Job: the core of a robot fingertip that reaches 51 mm past its joint. It joins the tip to the finger and takes the push of the link that curls it. 1,500 a year.

Origin is the middle joint, y toward the pad, z to the tip. The joint is a 2 mm pin fixed in this part, between finger cheeks 8.2 mm apart. A second 2 mm pin, at (−5.6, −4.4), carries a 2 mm thick link. The tip bends from −2° to 98°. At 0° the finger's web lies in front of the joint end, from y = 3.2 on and up to z = −7.3. At full curl the link crosses under the joint pin, with its line only 2.65 mm from the pin's centre.

A plastic shell sits behind, with screw bosses ending at y = −8 and 2.2 mm tapping screws at z 18 and 28. Its cavity ends near z = 49. A rubber pad lies in front on y = −6, with 2.2 mm studs at z 23, 35 and 42.5.

The load is 10 N on the pad at z = 40, lasting.

At full curl the 10 N load makes 10 × 40 / 2.65 = 151 N in the curling link, so the joint end needs metal. The front end only has to carry shell and pad. I mill both as one piece in 7075-T6.

The joint end is a tang 8 mm wide, which leaves 0.1 mm on each side in the finger. Its heel clears the finger's web by 0.1 mm at −2°. A 3 mm slot splits it into two 2.5 mm cheeks for the link. The slot ends in a half round 0.6 mm past the joint axis, which leaves the curled link room under the pin. Both pins are pressed into 1.99 mm holes. Inside the 0.3 mm lead-ins the crank pin bears on 2 × 2.2 × 2 = 8.8 mm², or 17 MPa.

From the tang a blade 2 mm thick, and 1.9 mm at its root, fills the space between shell bosses and pad, from y = −8 to −6, and ends at z = 46. At the first 2.4 mm screw hole the moment is 10 × 22 = 220 N mm on 5.6 × 1.915² / 6 = 3.4 mm³, about 64 MPa. The same blade clamps the shell and takes the pad's studs.

The model, in build123d:

```python
"""Tip link."""

import math
from build123d import *

PIN_HOLDS = 1.99
LEAD_IN = 0.3
M2_CLEAR = 2.4
STUD = 2.2
TIPS = {  # length from the joint, and the crank pin's (y, z); the other figures aren't used here
    "finger": (51, (-5.6, -4.4), 37.85, (0, 90)),
    "middle": (58, (-1.4, -7.9), 36.34, (-11, 79)),  # another finger's tip, not built here
}
TANG_W, TANG_HUB, TANG_SLOT_W, TANG_SLOT_END = 8, 2.7, 3, 0.6
TANG_BACK, TANG_HEEL = (-3.2, -2, 9), (0.2, -7.5, 2.6)
TIP_BASE = 3.7
TIP_RIM = -6
TIP_FLARE = (0, 12.5)
BLADE_T = 2
BLADE_SHORT = 5
TIP_SCREWS = (18, 28)
TIP_STUDS = (8.5, 16)  # from the tip; a third lies between the screws


def belt(*wheels):
    """The face inside a belt that runs anticlockwise round wheels (u, v, radius); a negative radius is a hollow, 0 a corner."""
    runs, edges = [], []
    for a, b in zip(wheels, wheels[1:] + wheels[:1]):
        heading = math.atan2(b[1] - a[1], b[0] - a[0]) + math.asin((a[2] - b[2]) / math.dist(a[:2], b[:2]))
        way = Vector(math.cos(heading), math.sin(heading))
        runs.append((*(Vector(w[:2]) + Vector(way.Y, -way.X) * w[2] for w in (a, b)), way))
    for (start, end, way), (following, _, _) in zip(runs, runs[1:] + runs[:1]):
        edges.append(Edge.make_line(start, end))
        if (following - end).length > 1e-6:
            edges.append(Edge.make_tangent_arc(end, way, following))
    return Face(Wire(edges))


def slot(a, b, width):
    return belt((*a, width / 2), (*b, width / 2))


def disc(centre, d):
    return Pos(*centre) * Face(Wire.make_circle(d / 2))


CUT = Mode.SUBTRACT


def across(sketch, x0, x1=None, mode=Mode.ADD):
    """Extrudes a side sketch (y, z) from x0 to x1, or x0 wide about the middle."""
    x0, x1 = (-x0 / 2, x0 / 2) if x1 is None else (x0, x1)
    return extrude(Plane.YZ.offset(x0) * sketch, x1 - x0, dir=(1, 0, 0), mode=mode)


def through(sketch, y0, y1, mode=Mode.ADD):
    """Extrudes a front sketch (x, z) from y0 to y1."""
    return extrude(Plane.XZ.offset(-y0) * sketch, y1 - y0, dir=(0, 1, 0), mode=mode)


def turned(profile, at=(0, 0, 0), along=(0, 0, 1), mode=Mode.ADD):
    """Revolves a closed profile of (diameter, length) about an axis."""
    plane = Plane(at, z_dir=along)
    points = [plane.from_local_coords((d / 2, 0, z)) for d, z in profile]
    return revolve(Face(Wire.make_polygon(points)), Axis(at, along), mode=mode)


def pivot(point, d, width):
    """A reamed hole across the piece, with a lead-in on both sides."""
    wide = d + 2 * LEAD_IN
    turned([(0, 0), (wide, 0), (d, LEAD_IN), (d, width - LEAD_IN), (wide, width), (0, width)], (-width / 2, *point), (1, 0, 0), CUT)


def tip_studs(kind):
    return [sum(TIP_SCREWS) / 2, *(TIPS[kind][0] - short for short in TIP_STUDS)]


kind = "finger"

length, crank, *_ = TIPS[kind]
seat, end, flare_z = TIP_RIM - BLADE_T, length - BLADE_SHORT, TIP_FLARE[1]
with BuildPart() as part:
    across(belt(
        TANG_BACK, TANG_HEEL, (0, 0, TANG_HUB), (TIP_RIM + 9.9, flare_z + 0.5, -10), (TIP_RIM, end, 0), (seat, end, 0),
        (seat - 6, flare_z - 0.5, -6), (-9.3, TIP_BASE, 2)), TANG_W)
    through(slot((0, -20), (0, TANG_SLOT_END - TANG_SLOT_W / 2), TANG_SLOT_W), -20, 20, CUT)
    pivot((0, 0), PIN_HOLDS, TANG_W)
    pivot(crank, PIN_HOLDS, TANG_W)
    for z in TIP_SCREWS:
        through(disc((0, z), M2_CLEAR), -20, 0, CUT)
    for z in tip_studs(kind):
        through(disc((0, z), STUD), -20, 0, CUT)

result = part.part
```
